A six-axis arm needs 1,500 forearms a year. Distances are in mm, forward from the elbow axis and out from the roll axis.
- Rear: bolts to a gear's turning face at 66 forward, with a 54 pilot 2 deep and M3 threads on a 40 circle, every 30° from 15°. Peak torque 21 N m. The screws can only be driven from the front.
- Front: holds a wrist 37 wide at its cross axis, which is 250 forward. It bends ±135°; its nose is 58 across and sweeps a radius of 76.5.
- Near cheek: gear ring of 50 seated 25.5 out, six M3 on a 44 circle, drawing a 61 flange against the inner face at 23.
- Far cheek: bearing 20 × 36 × 8 at 22–30 out, held by a plate of 50 with eight M3 on a 43 circle.
- Two motors, 72 long and 40 square, but narrower over the last 18, lie across: one 110 forward and 17 low, entering from the near side; one 152.5 forward and 17 high, from the far side. Plates sit 30 out, each on two M4 22 apart, 27 above the low motor's axis and 27 below the high one's.
- A 10 mm cable bundle enters on the roll axis and must be tied. It runs in a liner, whose 33 flange an O-ring on the gear's face presses into the rear wall.
- Top: nine-pin socket, four M6 air unions.
- Sides: a cover on each at 38 out, with four M3. An earth wire takes an M4 screw inside.

Two motors, a fork and a bolted rear wall have to share one light body, so I cast it in A356 round sand cores and mill the fits.

The motors lie one behind the other, and each plate lands on a ledge 30 mm from the middle. The sides stay open for fitting them. The far motor's square body ends 24 mm out on the near side, level with the near ledge's inner face. A ledge reaching 23 mm forward of the low motor's axis would overlap it by 0.6 mm, and only the corner's radius would leave 0.2 mm, less than a sand casting holds. So the ledge and its web to the roof stop at 19 mm. That leaves 3.4 mm, or 2.2 mm once the motor has slid back 1.2 mm to tension its belt.

Eight M3 hold the rear wall. At 1.5 N m each clamps with about 2.5 kN, so friction carries 8 × 2.5 kN × 0.15 × 20 mm = 60 N m against 21. Holes in the front wall line up with these screws for a straight driver, and their M5 threads take plugs afterwards.

The fork's floor is scooped to a 77.5 mm sweep, which clears the bent nose by about 1 mm at its end and 0.8 mm at its sides. A sand-cast face can lie 0.8 mm or more out of place, which would use that up, so the scoops are cast with 1.5 mm of stock and milled to size. The cheeks' bosses block a cutter straight from the front, so it comes in at 45°, from front and above for the upper scoop and from front and below for the lower. The wall between scoop and motor bay is cast at 5.3 mm and keeps 3.8 mm at its thinnest. With the bay's tip 2 mm further forward it would keep 2.4 mm, and a core 0.8 mm out of place would leave 1.6 mm. The far cheek's inner face, 19.5 mm out, is only 1 mm from the turning wrist, so it gets the same stock, milled off from above in one pocket with the near cheek's. The 32 mm bore behind the far bearing is cut from the near side, and the far side's cuts are then located from it, which keeps both seats in line.

A cast tongue in front of the rear wall gives the cable bundle a tie point close to the roll axis.

CAD program (build123d, mm):

```python
"""Forearm. The origin is where the elbow axis meets the roll axis; -x is forward, z up and -y the near side.

J1 to J6 are the arm's joints from the base out: J4 rolls the forearm, J5 bends the wrist and J6 turns the tool.
"""

import math
from functools import cache
from types import SimpleNamespace as Sizes
from build123d import *

J2_AT = (-100, 320)  # x, z on the turret
UPPER_ARM = 250
FOREARM = 250
J3_AT = (0, UPPER_ARM)  # on the upper arm
J5_AT = (-FOREARM, 0)  # on the forearm
CENTRE = (0, 0)
DRAFT = 1.2  # castings
STOCK = 1.5  # on machined faces of castings
PLAY = 0.04  # off a spigot that is pushed into its bore
LEAD = 0.5  # lead-in of bores
PITCH = {3: 0.5, 4: 0.7, 5: 0.8, 6: 1, 8: 1.25, 20: 1}
CLEAR = {3: 3.4, 4: 4.5, 5: 5.5}
SIDES = {"+Z": Plane.XY, "-Z": Plane((0, 0, 0), (1, 0, 0), (0, 0, -1)), "-Y": Plane.XZ, "+Y": Plane((0, 0, 0), (1, 0, 0), (0, 1, 0)),
         "+X": Plane.YZ, "-X": Plane((0, 0, 0), (0, -1, 0), (-1, 0, 0))}


def polar(radius, angle, at=CENTRE):
    return at[0] + radius * math.cos(math.radians(angle)), at[1] + radius * math.sin(math.radians(angle))


def circle_of(diameter, count, start=0, at=CENTRE):
    return [polar(diameter / 2, start + 360 * k / count, at) for k in range(count)]


def corners(a, b, at=CENTRE):
    return [(at[0] + i * a, at[1] + j * b) for i, j in ((1, 1), (-1, 1), (-1, -1), (1, -1))]


def rounded_box(x0, y0, x1, y1, r):
    return [(x1 - r, y1 - r, r), (x0 + r, y1 - r, r), (x0 + r, y0 + r, r), (x1 - r, y0 + r, r)]


def lobes(circles, plane=Plane.XY, inset=0):
    """A face whose edge runs anticlockwise round circles (x, y, r) and along their tangents; r < 0 is a hollow."""
    circles = [(x, y, r - inset) for x, y, r in circles]
    normals = [math.degrees(math.atan2(b[1] - a[1], b[0] - a[0]) - math.acos((a[2] - b[2]) / math.dist(a[:2], b[:2])))
               for a, b in zip(circles, circles[1:] + circles[:1])]
    with BuildLine() as rim:
        for k, (x, y, r) in enumerate(circles):
            come, go, ahead = normals[k - 1], normals[k], circles[(k + 1) % len(circles)]
            turn = (go - come) % 360 - 360 * (r < 0)
            ThreePointArc(*[polar(r, come + turn * part, (x, y)) for part in (0, 0.5, 1)])
            Line(polar(r, go, (x, y)), polar(ahead[2], go, ahead))
    return plane * Face(rim.wire())


def arc_slot(radius, wide, half):
    """A slot with round ends that follows a circle about the origin, half degrees each way from +x."""
    with BuildSketch() as slot:
        with BuildLine(mode=Mode.PRIVATE):
            path = CenterArc(CENTRE, radius, -half, 2 * half)
        SlotArc(path, wide)
    return slot.face()


def flat(points, plane=Plane.XY):
    return plane * Face(Wire.make_polygon([(x, y, 0) for x, y in points]))


def pad(circles, plane, height, taper=DRAFT, edge=0, inset=0):
    """A drafted pad on a plane, its top edge rounded."""
    with BuildPart() as block:
        extrude(lobes(circles, inset=inset), height, taper=taper)
        if edge:
            fillet(block.faces().sort_by(Axis.Z)[-1].edges(), edge)
    return plane * block.part.solid()


def drafted(circles, half, edge=0, inset=0, taper=DRAFT):
    """A body across y that narrows both ways from the parting at y = 0."""
    with BuildPart() as block:
        add(pad(circles, Plane.XZ, half, taper, edge, inset))
        mirror(about=Plane.XZ)
    return block.part.solid()


def both(shape):
    return [shape, shape.mirror(Plane.XZ)]


def brick(x0, x1, y0, y1, z0, z1, edge=0):
    with BuildPart() as block:
        with Locations((x0, y0, z0)):
            Box(x1 - x0, y1 - y0, z1 - z0, align=Align.MIN)
        if edge:
            fillet(block.edges(), edge)
    return block.part.solid()


def facing(level, x0, y0, x1, y1, high=4):
    return Sizes(kind="facing", level=level, box=(x0, y0, x1, y1), high=high, r=0, turn=0)


def pocket(level, x0, y0, x1, y1, r, high=3, turn=0):
    return Sizes(kind="pocket", level=level, box=(x0, y0, x1, y1), high=high, r=r, turn=turn)


def seat(places, d, top, floor, fit=False, island=0, lead=None):
    return Sizes(kind="seat", places=places, d=d, top=top, floor=floor, fit=fit, island=island, lead=LEAD * fit if lead is None else lead)


def drilled(places, d, top, depth, reamed=False, sink=0, spot=False, blind=False):
    return Sizes(kind="drilled", places=places, d=d, top=top, depth=depth, reamed=reamed, sink=sink, spot=spot, core=round(d - 0.2 * reamed, 1), deeper=1 if blind else 0)


def tapped(places, d, top, depth, through=False, deeper=0, sink=0):
    return Sizes(kind="tapped", places=places, d=d, top=top, depth=depth, through=through, sink=sink, core=round(d - PITCH[d], 1), deeper=0 if through else deeper or 2 * PITCH[d])


def groove_face(cut):
    r, (x, y), out = cut.wide / 2, cut.shoulder, cut.d / 2 + 1
    with BuildLine() as rim:
        ThreePointArc((cut.root, -r), (cut.root - r, 0), (cut.root, r))
        for side in (1, -1):
            Line((cut.root, side * r), (x, side * r))
            RadiusArc((x, side * r), (x + cut.tip, side * y), -side * cut.tip)
        Polyline((x + cut.tip, y), (out, y), (out, -y), (x + cut.tip, -y))
    return Plane.XY.offset(cut.floor) * Face(rim.wire())


def on_side(side, place):
    """A place as x, y of the side's plane."""
    k = "XYZ".index(side[1])
    local = SIDES[side].to_local_coords(Vector(*place[:k], 0, *place[k:]))
    return local.X, local.Y


def cutter(cut):
    """What one hole or seat takes away."""
    r, top = cut.d / 2, cut.top
    if cut.kind == "seat":
        mouth = [(r, top - cut.lead), (r + cut.lead, top)] if cut.lead else [(r, top)]
        outline = [(cut.island / 2, cut.floor), (r, cut.floor), *mouth, (cut.island / 2, top)]
    elif cut.kind == "drilled" and not cut.deeper:
        mouth = [(r, top - cut.sink / 2 + r), (cut.sink / 2, top)] if cut.sink else [(r, top)]
        outline = [(0, top - cut.depth), (r, top - cut.depth), *mouth, (0, top)]
    else:
        end, core = top - cut.depth, cut.core / 2
        point = [(0, end - cut.deeper - core * math.tan(math.radians(20))), (core, end - cut.deeper), (core, end)] if cut.deeper else [(0, end)]
        mouth = [(r, top - cut.sink / 2 + r), (cut.sink / 2, top)] if cut.sink else [(r, top)]
        outline = [*point, (r, end), *mouth, (0, top)]
    return Solid.revolve(flat(outline, Plane.XZ), 360, Axis.Z)


def machined(cuts):
    """Cuts faces, pockets, seats and holes into the part that is being built."""
    for side, features in cuts.items():
        tools = []
        for cut in features:
            if cut.kind in ("facing", "pocket"):
                (x0, x1), (y0, y1) = map(sorted, zip(on_side(side, cut.box[:2]), on_side(side, cut.box[2:])))
                plane = SIDES[side].offset(cut.level)
                floor = lobes(rounded_box(x0, y0, x1, y1, cut.r), plane) if cut.r else flat([(x0, y0), (x1, y0), (x1, y1), (x0, y1)], plane)
                tools.append(Solid.extrude(floor, plane.z_dir * cut.high).rotate(Axis((0, 0, 0), plane.z_dir), cut.turn))
            elif cut.kind == "channel":
                tools.append(SIDES[side].offset(cut.level) * Solid.extrude(arc_slot(cut.radius, cut.wide, cut.half), (0, 0, cut.high)))
            elif cut.kind == "grooves":
                tool = Solid.extrude(groove_face(cut), (0, 0, cut.top - cut.floor))
                tools += [tool.moved(SIDES[side].location * Rot(0, 0, 360 * k / cut.count)) for k in range(cut.count)]
            else:
                tool = cutter(cut)
                tools += [tool.moved(SIDES[side].location * Pos(*on_side(side, place))) for place in cut.places]
        add(tools, mode=Mode.SUBTRACT)


HTD5 = Sizes(name="HTD 5M", pitch=5, width=9, line=0.57, back=1.1, groove=3.1, depth=2.16, tip=0.43, tooth=((0.55, 1.9), (1.3, 0)), face=10, rim=1)
HTD3 = Sizes(name="HTD 3M", pitch=3, width=6, line=0.38, back=0.8, groove=1.9, depth=1.33, tip=0.25, tooth=((0.35, 1.1), (0.78, 0)), face=6.6, rim=0.8)


def belt_drive(form, driven, driver, teeth):
    """A toothed belt with the distance between its pulleys."""
    r1, r2 = (n * form.pitch / (2 * math.pi) for n in (driven, driver))
    span = teeth * form.pitch / 2
    for _ in range(20):
        lean = math.asin((r1 - r2) / span)
        span = (teeth * form.pitch - r1 * (math.pi + 2 * lean) - r2 * (math.pi - 2 * lean)) / (2 * math.cos(lean))
    return Sizes(form=form, driven=driven, driver=driver, teeth=teeth, r1=r1, r2=r2, span=span, lean=lean)


BELTS = {"J1": belt_drive(HTD5, 40, 25, 78), "J2": belt_drive(HTD5, 24, 24, 70), "J3": belt_drive(HTD3, 28, 32, 132),
         "J4": belt_drive(HTD3, 40, 31, 68), "J5": belt_drive(HTD3, 18, 22, 114), "J6": belt_drive(HTD3, 22, 22, 88)}
WRIST_MOTOR_OFF = 17  # below and above the forearm's axis
BELT_WAY = {"J1": 0, "J2": -37, "J3": -88, "J4": -90,  # from each axis to its motor
            "J5": -math.degrees(math.asin(WRIST_MOTOR_OFF / BELTS["J5"].span)), "J6": math.degrees(math.asin(WRIST_MOTOR_OFF / BELTS["J6"].span))}
MOTOR_AT = {j: polar(BELTS[j].span, BELT_WAY[j], at) for j, at in zip(BELTS, (CENTRE, J2_AT, J3_AT, CENTRE, J5_AT, J5_AT))}
HOLLOW_17 = Sizes(flange=84, thick=7, circle=74, screw=3, body=64, depth=28.5, out=20, length=56.5, bore=19, shaft=24, face=54, face_circle=40, end=32, end_circle=25.5)
HOLLOW_PILOT = 2  # how far an output face goes into its link; the units are ordered with this pilot and with deeper threads
LINER = Sizes(flange=2, cord=2, gland=1.6)  # an O-ring on the output face, squeezed by a fifth, presses a cable liner's flange into its seat
LINER_DEEP = LINER.gland + LINER.flange
CUP_14 = Sizes(d=50, wide=5, holes=circle_of(44, 6, 30), teeth=35.6, low=9, boss=23, thick=2.5, bore=11, boss_holes=circle_of(17, 6, 30), screw=3, hub=11, hub_in=4, shaft=6, key=None)
CROSSED = Sizes(bore=20, d=36, wide=8, circle=27.7, roller=3)


def around(at, places):
    return [(at[0] + x, at[1] + y) for x, y in places]


EARTH_SPOT = 12


def post(at, d, plane, high, taper=2):
    return Solid.make_cone(d / 2 + high * math.tan(math.radians(taper)), d / 2, high, Plane(plane.from_local_coords(at), plane.x_dir, plane.z_dir))


J3_STOP = Sizes(r=55.5, lug=(11, 18), high=4, angles=(151, 203))
ELBOW = Sizes(front=62, back=44, half=50, top=49, chin=-75, chin_half=38, edge=12, boss=43, wall=28.1, seat=46, lamp=(-32, 0),
              stops=[polar(J3_STOP.r, a) for a in J3_STOP.angles], stop_seat=47, rib=(4, 52.5), hole=(-32, 38), screws=corners(41, 39), chin_screws=[(-52, -24), (-52, 24)])
SMALL_PLATE = Sizes(half=20, ear=32, thick=2, screws=[(-11, 27), (11, 27)])  # J4, J5 and J6
FORE_SEAT = ELBOW.seat + HOLLOW_17.out
FORE = Sizes(back=FORE_SEAT - HOLLOW_PILOT, wall=FORE_SEAT + 6, top=42, room=38, seam=38, bay=34.5, face=47, bulge=54, gap=30, boss=19.5, plate=30, prow=-208, sweep=78,
             nose=[(-168, 2, 40), (-222, 91, -60), (*J5_AT, 31.5), (-222, -91, -60), (-168, -2, 40)],
             screws=[(-FOREARM - 28.3, 0), (-179, 36.5), (-179, -36.5), (-68.5, 0)])
HUMP = Sizes(at=(-158, 0, 40), radii=(18, 17, 13))
UNIONS = corners(9, 11, (-112, 0))
SOCKET_PLAY = 0.3  # round a socket's body in its cut-out
SOCKETS = {
    "Power socket": Sizes(at=(42, 52), screws=66, flange=(74, 21, 2), shell=(56, 15, 12), body=(56, 18, 14), mouth=(52, 10, 9.2), slant=0),
    "Signal socket": Sizes(at=(-42, 45), screws=47, flange=(53, 12.5, 1), shell=(38.4, 7.9, 6), body=(41.3, 10.7, 10), mouth=(38.2, 5.4, 4.7), slant=10),
    "User socket": Sizes(at=(42, 106), screws=25, flange=(31, 12.5, 1), shell=(16.3, 7.9, 6), body=(19.3, 10.7, 7), mouth=(13, 4.6, 3.2), slant=10)}
USER_SOCKET = Sizes(at=(-85, 0), screws=[(-85, -12.5), (-85, 12.5)])  # D-sub 9
USER_CUT_OUT = corners(*[size / 2 + SOCKET_PLAY for size in SOCKETS["User socket"].body[1::-1]], USER_SOCKET.at)
J4_LINER_SEAT = Sizes(neck=22, flange=33)
FORE_TIE = Sizes(low=7.5, thick=8, neck=4, head=7, at=3.5, long=9.5)  # a cast tongue that the harness is tied to
RETAINER = Sizes(bore=32, thick=4, nip=0.2, screws=circle_of(43, 8, 22.5))  # bears only on the crossed roller bearing's split ring, which is 7.9 to 8 wide
J5_SPLINE, J5_BEARING = 25.5, 22  # seats in the two cheeks
JOURNAL_FLANGE = Sizes(level=23, d=61, thick=4, bore=38)  # on the near cheek's inner face; the bore is the room that the cup needs
RETAINER_SEAT = J5_BEARING + CROSSED.wide - RETAINER.nip
FORE_ACCESS = {level: corners(*polar(HOLLOW_17.face_circle / 2, angle)) for level, angle in ((194, 45), (185, 75))}
FORE_SCREWS = [place for places in FORE_ACCESS.values() for place in places]
FORE_EARTH = (-80, 10.3)
FORE_SEAM = [facing(FORE.seam, -285, -46, -58, 46), tapped(FORE.screws, 3, FORE.seam, 6.5)]


def fore_plate_cuts(joint, up):
    (x, z), screws = MOTOR_AT[joint], [(a, up * b) for a, b in SMALL_PLATE.screws]
    low, high = sorted((z + up * 14, z + up * 34))
    return [pocket(FORE.plate, x - 21.5, low, x + 25, high, 4.2), tapped(around((x, z), screws), 4, FORE.plate, 6, True)]


FORE_CUTS = {
    "-Y": [*FORE_SEAM, seat([J5_AT], CUP_14.d + PLAY, FORE.seam, J5_SPLINE, fit=True), seat([J5_AT], JOURNAL_FLANGE.bore, J5_SPLINE, FORE.boss),
           seat([J5_AT], RETAINER.bore, 2 - FORE.boss, -J5_BEARING - 2, fit=True, lead=0),  # in the far cheek, in line: the other side is cut from this bore
           drilled(around(J5_AT, CUP_14.holes), CLEAR[3], J5_SPLINE, J5_SPLINE - FORE.boss), *fore_plate_cuts("J5", 1),
           seat([FORE_EARTH], EARTH_SPOT + 1, FORE.plate + 2, FORE.plate), tapped([FORE_EARTH], 4, FORE.plate, 6, True)],
    "+Y": [*FORE_SEAM, seat([J5_AT], CUP_14.d + 0.4, FORE.seam, RETAINER_SEAT), seat([J5_AT], CROSSED.d, RETAINER_SEAT, J5_BEARING, fit=True),
           tapped(around(J5_AT, RETAINER.screws), 3, RETAINER_SEAT, 7), *fore_plate_cuts("J6", -1)],
    "+X": [facing(-FORE.back, -42, -46, 42, 46), seat([CENTRE], HOLLOW_17.face + PLAY, -FORE.back, -FORE_SEAT, fit=True),
           seat([CENTRE], J4_LINER_SEAT.flange + 0.6, -FORE_SEAT, -FORE_SEAT - LINER_DEEP), seat([CENTRE], J4_LINER_SEAT.neck, -FORE_SEAT - LINER_DEEP, -FORE.wall - 1, fit=True),
           drilled(FORE_SCREWS, CLEAR[3], -FORE_SEAT, FORE.wall - FORE_SEAT)],
    "-X": [tapped(places, 5, level, 7, deeper=level - 180) for level, places in FORE_ACCESS.items()],
    "+Z": [pocket(FORE.top, -132, -21, -74, 21, 6.5), tapped(UNIONS, 6, FORE.top, 5, True), tapped(USER_SOCKET.screws, 3, FORE.top, 5, True),
           pocket(FORE.room - 1, *USER_CUT_OUT[2], *USER_CUT_OUT[0], 2.2, 5), pocket(-32, -293, -JOURNAL_FLANGE.level, FORE.prow - 0.2, FORE.boss, 10.2, 64)],  # the last one mills both cheeks' inner faces
}


def fore_outline(back, r=4):
    return [(-back - r, r - FORE.top, r), (-back - r, FORE.top - r, r), *FORE.nose]


@cache
def forearm_skin():
    with BuildPart() as skin:
        add(drafted(fore_outline(FORE.back - STOCK, 3), FORE.seam + STOCK, inset=-FORE.seam * math.tan(math.radians(DRAFT))))
        with BuildSketch(Plane.XZ.shift_origin(HUMP.at)):
            Ellipse(HUMP.radii[0], HUMP.radii[2])
            Rectangle(30, 30, align=Align.MIN, mode=Mode.INTERSECT)
        revolve(axis=Axis(HUMP.at, (0, 0, 1)))
    return skin.part


def fore_scoop(up, stock=0):
    """The scoop behind the fork's gap that the bent wrist lies in, above (1) or below (-1): as milled, or as cast with stock."""
    f = FORE
    with BuildPart() as scoop:
        add(Solid.make_cylinder(f.gap - 0.2 - stock, f.sweep, Plane((-FOREARM, 0, 0), (-1, 0, up), (1, 0, up))))
        add(Solid.make_cylinder(f.sweep - 0.5 - stock, 80, Plane((-FOREARM, 40, 0), (-1, 0, 0), (0, -1, 0))), mode=Mode.INTERSECT)
        add(brick(f.prow - 6, f.prow + 40, -40, 40, -80, 80), mode=Mode.INTERSECT)  # clear of the cheeks' bosses
    return scoop.part


@cache
def forearm_room():
    """All the cored room: the motor bay, the recesses in the sides, and the fork's gap with the scoops that the bent wrist lies in."""
    f, (x5, z5), (x6, z6) = FORE, MOTOR_AT["J5"], MOTOR_AT["J6"]
    front, floor, t, tip = x6 - 21.5, Plane.XZ.offset(f.bay), FORE_TIE, -f.wall - FORE_TIE.long
    with BuildPart() as gap:
        add(brick(-300, f.prow, -f.gap - 0.3, f.gap + 0.3, -60, 60, 3))
        for up in (1, -1):
            add(fore_scoop(up, STOCK))
        near, far = (post(J5_AT, 62, Plane.XZ.offset(level), 20, 0.1) for level in (JOURNAL_FLANGE.level - STOCK, f.boss - STOCK))
        add([near, far.mirror(Plane.XZ)], mode=Mode.SUBTRACT)
    with BuildPart() as room:
        add(pad(fore_outline(f.wall - 3, 7), floor, 10, 0, inset=4.2))
        mirror(about=Plane.XZ)
        extrude(lobes([(-f.wall - 3, 3 - f.room, 3), (-f.wall - 3, f.room - 3, 3), (front + 3, f.room - 3, 3), (front - 4, 15, -4), (-194, 0, 6), (front - 4, -15, -4),
                       (front + 3, 3 - f.room, 3)], Plane.XZ), f.seam + 2, both=True)
        add([side for at in f.screws for side in both(post(at, 7, floor, 10, 0.1))], mode=Mode.SUBTRACT)
        # the near ledge and its web to the roof, which end short of the far motor
        add([brick(x5 - 19, x1, -f.plate - STOCK, 6 - f.plate, z5 + 21.5, z1, 1.4) for x1, z1 in ((-f.back, z5 + 33), (x5 - 14, 45))], mode=Mode.SUBTRACT)
        add(brick(x6 - 18, x6 + 18, f.plate - 6, f.plate + STOCK, -45, z6 - 21.5, 1.4), mode=Mode.SUBTRACT)
        add([post(J5_AT, d, Plane.XZ.offset(level), 42 - level, 0.1) for d, level in ((34, 10), (46, J5_SPLINE + STOCK))])
        add([post(J5_AT, d, Plane.XZ.offset(level), 42 - level, 0.1).mirror(Plane.XZ) for d, level in ((29, 10), (33, J5_BEARING + STOCK), (46, J5_BEARING + CROSSED.wide + STOCK))])
        add([brick(tip, x, -half, half, t.low, t.low + t.thick, 1) for x, half in ((-f.back, t.neck), (tip + 3, t.head))], mode=Mode.SUBTRACT)
        add(gap.part)
        add([Solid.make_cylinder(3.6, 13, SIDES["-X"].offset(level).shift_origin((-level, y, z))) for level, places in FORE_ACCESS.items() for y, z in places])
    return room.part


with BuildPart() as forearm:
    add(forearm_skin())
    add(forearm_room(), mode=Mode.SUBTRACT)
    for up in (1, -1):  # milled at 45 degrees, from front and above, then from front and below
        add(fore_scoop(up), mode=Mode.SUBTRACT)
    machined(FORE_CUTS)

result = forearm.part
```
